A power converter in a sealed aluminium tube loses 77 W, and a piece is needed to carry that heat into the tube's wall, which water cools, with no more than a few kelvin lost in the piece itself; it must also earth the tube. The tube's bore is 102 mm, and the converter's flat base, 61 x 117 mm, lies 38.6 mm below the tube's axis and is held by four M3 screws from above on 50.8 x 106.7 mm. Measured from the converter's middle, two M6 screws come up through the tube's bottom on the centre line, 4 mm forward and 30 mm aft, ending 39.7 mm below the axis, and an M4 earth screw enters from aft, 14 mm to port and 43 mm below the axis. Piece and converter slide in together from the tube's end; the space stays dry, and 30 pieces are needed a year.

Flat above and round below, the piece fills the gap between converter and tube. I mill it from 6061: the flat, threads and outline first, then the flank to the bore's own 51 mm radius.

It is 62 x 120 mm, just larger than the converter's base, and 12.4 mm thick in the middle. Even at full thickness, conduction costs only 77 x 0.0124 / (167 x 0.00744) = 0.8 K. The joints matter more, so the two M6 screws pull the flank hard onto the bore. They find 11.3 mm of thread, nearly two diameters.

The four M3 holes lie where the flank is higher and still get about 5.6 mm of thread. At each end the flank drops 1 mm over 3 mm, so that it does not catch when it slides in. The surface stays bare, because anodising would insulate the earth path. The M4 earth thread is in the aft face.

The part in CadQuery (millimetres):

```python
"""Heat saddle. Leads the converter's heat into the tube's wall; y is from the converter's middle."""

import cadquery as cq

PITCH = {2: 0.4, 2.5: 0.45, 3: 0.5, 4: 0.7, 5: 0.8, 6: 1, 8: 1.25, 10: 1.5}  # ISO metric coarse
SIDES = (1, -1)  # port, starboard
HULL_BORE = 102
KEEL_Y = (24, 58)
KEEL_THREAD = 6
TRAY_T = 4
TRAY_TOP = -3
TRAY_THREAD = (4, 9)
BOND_SCREW = (14, -43)
BRICK, BRICK_Y, BRICK_HOLES, BRICK_BOSS, HANGER_L = (61, 117, 13), 28, (50.8, 106.7), 3, 14  # full-brick converter
HEAT_SADDLE, HEAT_LEAD_IN = (62, 120), (1, 3)
PCB_T = 1.6


def tapped(body, plane, d, depth):
    """A blind thread; its drill goes two pitches further."""
    return (
        body.copyWorkplane(cq.Workplane(plane))
        .pushPoints([(0, 0)])
        .hole(d, depth)
        .copyWorkplane(cq.Workplane(plane))
        .pushPoints([(0, 0)])
        .hole(d - PITCH[d], depth + 2 * PITCH[d])
    )


def grid(size, centre=(0, 0)):
    return [(centre[0] + a * size[0] / 2, centre[1] + b * size[1] / 2) for a in SIDES for b in SIDES]


TRAY_LOW = TRAY_TOP - TRAY_T
POWER_TOP = TRAY_LOW - HANGER_L
HEAT_TOP = POWER_TOP - PCB_T - BRICK_BOSS - BRICK[2]
KEEL_THREADS = [(0, y - BRICK_Y) for y in KEEL_Y]
BOND_THREAD = cq.Plane(
    origin=(BOND_SCREW[0], HEAT_SADDLE[1] / 2, BOND_SCREW[1]), xDir=(1, 0, 0), normal=(0, 1, 0)
)


def heat_saddle_flank():
    """Radius and y of the face that lies in the hull's bore, with a lead-in at each end."""
    r, half, (drop, long) = HULL_BORE / 2, HEAT_SADDLE[1] / 2, HEAT_LEAD_IN
    return [(r - drop, -half), (r, long - half), (r, half - long), (r - drop, half)]


half = HEAT_SADDLE[1] / 2
top = cq.Workplane("XY", origin=(0, 0, HEAT_TOP))
saddle = (
    cq.Workplane("XY")
    .polyline([(0, -half), *heat_saddle_flank(), (0, half)])
    .close()
    .revolve(360, (0, 0), (0, 1))
    .intersect(top.rect(*HEAT_SADDLE).extrude(-HULL_BORE / 2))
)
saddle = (
    saddle.copyWorkplane(cq.Workplane("XY", origin=(0, 0, HEAT_TOP)))
    .pushPoints(grid(BRICK_HOLES))
    .hole(3)
    .copyWorkplane(cq.Workplane("XY", origin=(0, 0, HEAT_TOP)))
    .pushPoints(KEEL_THREADS)
    .hole(KEEL_THREAD)
)
saddle = tapped(saddle, BOND_THREAD, *TRAY_THREAD)

result = saddle
```
